A robot's screen stands on two uprights. This part covers the inward side of the left one and hides the cables taped behind it. People will touch it and wipe it with disinfectant. 500 a year.

Coordinates in mm: x outward from the robot's middle, y back from the front of the loop, z along the upright.
- Upright: 20 by 30 box, inner face x 223, from y 20 to 50.
- Its M4 threads at y 35: z 690 and 924 are for this part. Those at z 520 and 790 hold brackets that clamp through it, with their outer face at x 217.
- Covers below and above end at z 349.6 and 1,155.4. Their edges pass through x 237 at y 0, x 217 at y 24, and x 238 at y 104.
- White outer trim: y 3.4 to 100.6, its edges at x 243.
- Cables need about 5 behind the upright.

The same section runs for 805 mm between the covers, so an extruded ABS profile sawn to length does the job without a long mould.

The section is an open channel with a 2.6 mm wall, which thins to 1.9 mm at the rear edge. Two curved faces meet in a ridge at y 24 and continue the lines of the covers at both ends. Short flanges reach out to x 243 and lap the edges of the white trim. The hollow behind the upright is left free for cables.

A land 10 mm wide runs down the inside and rests on the upright. At the screws, the plastic is therefore solid from the visible face to the metal, about 5.4 mm thick. The brackets, though, reach forward over the ridge. With their faces at x 217 they would bear there first, on a 2.6 mm wall with 3.4 mm of hollow behind it, and stand 0.6 mm off the plastic at the screws, so tightening them would crush the thin wall. The holes for the bracket screws are therefore 8.5 mm wide, for stainless steel sleeves 8 mm across and 6 mm long. These reach from the upright to the brackets at x 217, so that the screws clamp metal on metal and the ridge is touched but not loaded.

The holes are drilled in a jig. The two at z 690 and 924 are countersunk, so their screws lie flush. The two at z 520 and 790 are plain 8.5 mm holes for the sleeves. They leave 0.75 mm of the land on each side, which is enough, since the sleeves carry the load.

The part in CadQuery (millimetres):

```python
"""Left liner."""

from math import cos, radians, sin
import cadquery as cq

EDGE = 243  # where white meets dark
BAND, RIDGE = 104, 24  # depth of the loop; where its dark side is thickest
FOOT_Z = 350
NECK_Z = 1155
LINER_FRONT = [(0, 237, 60), (7, 225, 38), (RIDGE, 217, 0)]  # depth, half width of the opening, slope
LINER_REAR = [(RIDGE, 217, 0), (64, 222.6, -14), (BAND, 238, -70)]
LINER_SEAT = 217.6
CORE_X = 223
CORE_Y = 35
STAY_SCREWS = (520, 790)
LINER_SCREWS = (690, 924)


def sind(a):
    return sin(radians(a))


def cosd(a):
    return cos(radians(a))


def liner_profile(t):
    front, rear = ([(x + t * cosd(a), y + t * sind(a)) for y, x, a in rows] for rows in (LINER_FRONT, LINER_REAR))
    return (
        cq.Workplane("XY", origin=(0, 0, FOOT_Z))
        .moveTo(*front[0])
        .threePointArc(front[1], front[2])
        .threePointArc(rear[1], rear[2])
        .lineTo(EDGE + t, rear[-1][1])
        .lineTo(EDGE + t, front[0][1])
        .close()
    )


def make_left_liner():
    height = NECK_Z - FOOT_Z
    seat = cq.Workplane("XY", origin=(CORE_X - 4, CORE_Y, FOOT_Z)).box(
        4, 10, height, centered=(False, True, False)
    )  # seats on the upright
    screw_plane = cq.Plane(origin=(LINER_SEAT - 1, CORE_Y, 0), xDir=(0, 0, 1), normal=(-1, 0, 0))
    return (
        liner_profile(0)
        .extrude(height)
        .cut(liner_profile(2.6).extrude(height))
        .union(seat)
        .copyWorkplane(cq.Workplane(screw_plane))
        .pushPoints([(z, 0) for z in STAY_SCREWS])
        .hole(2 * 4.25)  # for steel sleeves 8 across, which carry the brackets
        .pushPoints([(z, 0) for z in LINER_SCREWS])
        .cskHole(2 * 2.25, 2 * 5.5, 90)
    )


result = make_left_liner()
```
